This is the housing of a totally enclosed 200 W servo motor that sheds about 30 W to still air. Distances run from its rear end face; 0° is the cable side.
- Stator: 54 mm across, from 32 to 112 mm, bonded in with 0.05 mm of glue all round. Its windings, 50 mm across, reach 9 mm further at each end.
- End brackets at 0 and 128 mm: spigots 54.05 mm across and 3 mm long, each with four M3 screws at radius 30, at 39°, 141°, 219° and 321°.
- Two M4 heads, 7 mm across, stand against the front bracket at radius 34, at 0° and 180°, and are driven from the rear.
- Cable outlet at 0°, centred at 12.5 mm: foot 32 × 24 mm, two M2.5 screws 25 mm apart across the axis. A 12 × 5.2 mm plug passes in at 10.2 mm. An M3 earth screw sits at 5.2 mm, 11.3 mm to one side.

Neighbouring motors stand 85 mm away. Yearly need: 400.

One profile over 128 mm suits an extrusion, and 6063 takes fine ribs and conducts heat well. At 400 a year the bars repay their die, because flats and ribs then need no milling.

The body is 67 mm across, with flats 29 mm from the axis. The flats let the M4 heads and their driver pass with 1.5 mm to spare and give the outlet a level seat. Twelve ribs, 1.8 mm high, add about 15 % to the cooling perimeter and bring the frame to 70.6 mm over the ribs.

The bore is 54.1 mm. At 112 mm it narrows to 52 mm, and the stator stops there while the glue sets. The same 54.1 mm receives both spigots.

Under the middle of the flat the wall is only 1.95 mm, so just the plug's 15 × 6.6 mm window lies there. The outlet screws, 12.5 mm off centre, find 5 mm of metal.

CAD program (build123d, mm):

```python
"""Motor frame."""

import math
from itertools import accumulate
from build123d import *

EDGE = 0.4
PITCH = {2: 0.4, 2.5: 0.45, 3: 0.5, 4: 0.7, 5: 0.8, 6: 1, 8: 1.25, 12: 1.5}
CAP_L, GASKET_T, BRACKET_L, FRAME_L, MOTOR_FLANGE_L, ADAPTER_L = 26, 1, 8, 128, 11, 25
REAR_CASE_L, FRONT_CASE_L, SENSOR_FLANGE_L, COVER_ROOM, MOUNT_L, NOSE_L = 62, 57, 15, 36, 15, 37
Z_GASKET, Z_BRACKET, Z_FRAME, Z_MOTOR_FLANGE, Z_ADAPTER, Z_REAR_CASE, Z_FRONT_CASE, Z_SENSOR, Z_COVER, Z_MOUNT, Z_NOSE, Z_TIP = accumulate(
    [CAP_L, GASKET_T, BRACKET_L, FRAME_L, MOTOR_FLANGE_L, ADAPTER_L, REAR_CASE_L, FRONT_CASE_L, SENSOR_FLANGE_L, COVER_ROOM, MOUNT_L, NOSE_L])
MOTOR_FLAT = 29
TIE_R = 30
TIE_ANGLES = (39, 141, 219, 321)
STATOR_D = 54
STACK_L = 80
Z_STACK = 67
STATOR_BOND = 0.1
FRAME_BORE = STATOR_D + STATOR_BOND
FRAME_D, RIB_D, RIB_R, RIB_STEP = 67, 2.2, 34.2, 6
FRAME_CORE, FRAME_SEAT, FRAME_TAP = 52, 4, 10
FRAME_IN = [(0, FRAME_BORE), (Z_STACK + STACK_L - Z_FRAME, FRAME_CORE), (FRAME_L - FRAME_SEAT, FRAME_BORE), (FRAME_L, 0)]
OUTLET_Z = 12.5
OUTLET_SCREWS = 25
POWER_Y = -2.3
PORT_L, PORT_W, PORT_R = 15, 6.6, 2.6  # the plug's window in the frame
EARTH_AT = (11.3, -7.3)


def polar(r, angle):
    return r * math.cos(math.radians(angle)), r * math.sin(math.radians(angle))


def ring_of(r, angles=(0, 180)):
    return [polar(r, a) for a in angles]


def facing(z, way=1):
    """A face at z that looks forward, or back; points keep their x and y."""
    return lambda points: Locations(*[Plane((x, y, z), z_dir=(0, 0, way)) for x, y in points])


def contour(steps, inside=False, lead=45):
    """The (r, z) corners of a turned outline, with a chamfer on every edge that stands out."""
    out = -1 if inside else 1
    radii = [None] + [d / 2 for _, d in steps[:-1]] + [None]
    points = []
    for (z, _), before, after in zip(steps, radii, radii[1:]):
        rise = 9 if before is None else -9 if after is None else out * (after - before)
        c = min(EDGE, abs(rise) / 2)
        run = c / math.tan(math.radians(lead))
        if rise > 0:
            points += [(before, z)] * (before is not None) + [(after - out * c, z), (after, z + run)]
        else:
            points += [(before, z - run), (before - out * c, z)] + [(after, z)] * (after is not None)
    return points


def bore_section(inside, lead=45):
    return Face(Wire.make_polygon([(r, 0, z) for r, z in [(0, inside[0][0]), *contour(inside, True, lead), (0, inside[-1][0])]]))


def motor_outline(d):
    with BuildSketch() as outline:
        Circle(d / 2)
        Rectangle(2 * MOTOR_FLAT, 2 * d, mode=Mode.INTERSECT)
    return outline.sketch


def frame_outline():
    with BuildSketch() as outline:
        add(motor_outline(FRAME_D))
        for angle in [tie + k * RIB_STEP for tie in TIE_ANGLES for k in (-1, 0, 1)]:
            with Locations(polar(RIB_R - 1, angle)):
                SlotCenterToCenter(2, RIB_D, rotation=angle)
    return outline.sketch


def pilot_depth(size, thread):
    return thread + 2 * PITCH[size]


def blind_hole(size, depth, drill, deep):
    section = [(0, 0), (size, 0), (size, depth), (drill, depth), (drill, deep), (0, deep + drill / 2 * math.tan(math.radians(20)))]
    return Solid.revolve(Face(Wire.make_polygon([(across / 2, 0, -down) for across, down in section])), 360, Axis.Z)


def tapped(size, thread):
    """A blind tapped hole along -z: thread, pilot hole and the drill's point."""
    return blind_hole(size, thread, size - PITCH[size], pilot_depth(size, thread))


def side_face(angle, r, z):
    """A plane that looks outward from the axis, its x across and its y along the axis."""
    return Plane((*polar(r, angle), z), x_dir=(*polar(1, angle + 90), 0), z_dir=(*polar(1, angle), 0))


with BuildPart() as frame:
    extrude(frame_outline(), FRAME_L)
    revolve(bore_section(FRAME_IN), mode=Mode.SUBTRACT)
    for end in (facing(0, -1), facing(FRAME_L)):
        with end(ring_of(TIE_R, TIE_ANGLES)):
            add(tapped(3, FRAME_TAP), mode=Mode.SUBTRACT)
    with BuildSketch(side_face(0, MOTOR_FLAT, OUTLET_Z + POWER_Y)):
        RectangleRounded(PORT_L, PORT_W, PORT_R)
    extrude(amount=-8, mode=Mode.SUBTRACT)
    with Locations(side_face(0, MOTOR_FLAT, OUTLET_Z)):
        with Locations(EARTH_AT):
            Hole(3 / 2, 8)
        with Locations(ring_of(OUTLET_SCREWS / 2)):
            Hole(2.5 / 2, 8)

result = frame.part
```
